- Stiffens the free edge of a tall sheet-steel door against bending and twisting. One per kiosk, 300 a year.
- Datum: x from the door's free edge toward its hinges, y back from the door's front face, z up from the floor, mm.
- The 2 mm skin's rear face is at y 2. Its upper corner is rounded from z 1,630 upward.
- Two ribs, at z 470 and 1,195, and the lock's keeper, at z 334 to 339, end at x 22 and have to be joined to it.
- Behind the shut door: the cabinet's base has a front edge at y 34 up to z 73; higher up, walls stand at y 53. The lock's cam, when turned open, points forward to y 46 at z 292 to 308, behind the free edge.
- Load: someone pulls the top of the shut door's free edge with 100 N. Take the lock as the fixed point.

A closed section resists twist as well as bending, and stock box tube needs only two saw cuts. I use 20 x 40 x 2 mm in S235, which welds well to skin, ribs and keeper and is coated with the door.

The 40 mm side runs front to back, since the pull bends the edge outward. It fills y 2 to 42 and leaves 11 mm to the wall behind, and 4 mm to the lock's open cam. In x it takes 2 to 22, so the ribs butt on its flat side.

The pull acts about 1,283 mm above the lock: 100 x 1,283 = 128 N m. With its rounded corners the section modulus is about 2,030 mm³, which gives 63 MPa. Bending alone, the stile would move about 8 mm at the top; skin and ribs help it.

It starts at z 78, 5 mm above the base, whose edge it would otherwise strike, and ends at z 1,620, just below the skin's rounded corner. That makes it 1,542 mm long.

The part in CadQuery (millimetres):

```python
"""Door stile. It keeps the white door's free edge from bending and twisting.

Drawn about the tube's own axis, which stands at x 12, y 22 of the brief's datum; z is from the floor."""

import cadquery as cq

PAN_Z = 73
STILE, STILE_Z = (20, 40, 2), (PAN_Z + 5, 1620)  # box tube

w, d, wall = STILE
z0, z1 = STILE_Z

outer = cq.Workplane("XY", origin=(0, 0, z0)).rect(w, d).extrude(z1 - z0).edges("|Z").fillet(2 * wall)
bore = (
    cq.Workplane("XY", origin=(0, 0, z0))
    .rect(w - 2 * wall, d - 2 * wall)
    .extrude(z1 - z0)
    .edges("|Z")
    .fillet(wall)
)

result = outer.cut(bore)
```
